The rolls and gears of a robot's wire feeder run on an open frame that is live with welding voltage. Operators must see the wire but not touch the moving parts from the front.

Positions are (sideways from the middle, height from the wire), in mm.

- Two lugs with M4 threads at (±82, 0) give the mounting plane; the frame ends at ±90.
- Gears 39 mm across turn at (±31.2, -18), (±31.2, +18) and (0, -36), all behind the plane. The wire enters between the rolls at height 0.
- Pressure levers come within 0.9 mm of the plane from behind.
- Two pivot screw heads, 13 mm across, stick out through the plane at (±9, +36).
- It is taken off for service with a hex key.
- Light knocks and some spatter.
- 1,500 a year.

Clear, insulating and hard to break: that is polycarbonate. A flat 3 mm sheet, cut on a router, needs no mould and keeps fingers off what runs behind it. A laser would char the edges.

The top edge lies 27 mm above the wire, 2.5 mm under the pivot heads. The points where wire and teeth run in are behind the sheet, but the upper gears reach 37.5 mm above the wire. A straight edge would leave their top 10.5 mm uncovered, and the levers hide only part of that, so a finger could touch turning teeth from the front. The top edge therefore has two ears, each from 18 to 52 mm off the middle and up to 40 mm above the wire, 2.5 mm higher than the gears. They pass the pivot heads by 2.5 mm, and the teeth beside that gap turn behind the levers. The bottom edge is 64 mm below the wire and hides the lowest gear, which reaches down to 55.5.

The sheet is 178 mm wide at the lugs, just inside the frame, and narrows to about 140 mm at the bottom with rounded corners. Two 4.5 mm holes take the M4 screws. The robot's other screws are set in liquid thread locker, which cracks polycarbonate, so these two have a dry nylon patch instead. The patch wears, so the screws are renewed after five refits. The sheet must lie flat, because the levers pass only 0.9 mm behind it. Holding it at both ends, on the lugs, sees to that.

The model, in CadQuery:

```python
"""Feeder door, drawn lying flat: x is sideways from the middle, y the height, with the wire at 120, and z = 0 the face on the lugs."""

import math
import cadquery as cq

CLEARANCE = {3: 3.4, 4: 4.5, 5: 5.5, 6: 6.6, 8: 9, 10: 11, 16: 18}


def mirrored(circles, *middle):
    """The circles of a symmetric outline, from those of its half."""
    return [*circles, *middle, *((-u, v, r) for u, v, r in circles[::-1])]


WIRE_Z = 120
DOOR_TAPS = [(x, WIRE_Z) for x in (-82, 82)]


def band_arcs(circles):
    """The way of a band laid anticlockwise round circles (u, v, r): start, middle and end of the arc on each. A negative r is a hollow."""
    normals = [math.atan2(b[1] - a[1], b[0] - a[0]) - math.acos((a[2] - b[2]) / math.dist(a[:2], b[:2]))
               for a, b in zip(circles, circles[1:] + circles[:1])]
    arcs = []
    for k, (u, v, r) in enumerate(circles):
        sweep = (normals[k] - normals[k - 1]) % math.tau - (math.tau if r < 0 else 0)
        arcs.append([(u + r * math.cos(normals[k - 1] + f * sweep), v + r * math.sin(normals[k - 1] + f * sweep)) for f in (0, 0.5, 1)])
    return arcs


def outline(circles, on="XY"):
    """A closed wire of arcs joined by their tangents."""
    first, *others = band_arcs(circles)
    wire = cq.Workplane(on).moveTo(*first[0]).threePointArc(*first[1:])
    for start, middle, end in others:
        wire = wire.lineTo(*start).threePointArc(middle, end)
    return wire.close()


DOOR_T = 3
DOOR_EAR = [(56, 151, -4), (48, 156, 4), (22, 156, 4), (14, 151, -4)]  # it hides an upper gear, and passes the pivot's head by 2.5

door = outline(mirrored([(60, 66, 10), (82, 112, 7), (82, 140, 7), *DOOR_EAR])).extrude(DOOR_T)
# The screws have a dry nylon patch: liquid thread locker cracks polycarbonate
door = door.faces(">Z").workplane(origin=(0, 0, DOOR_T)).pushPoints(DOOR_TAPS).hole(CLEARANCE[4])

result = door
```
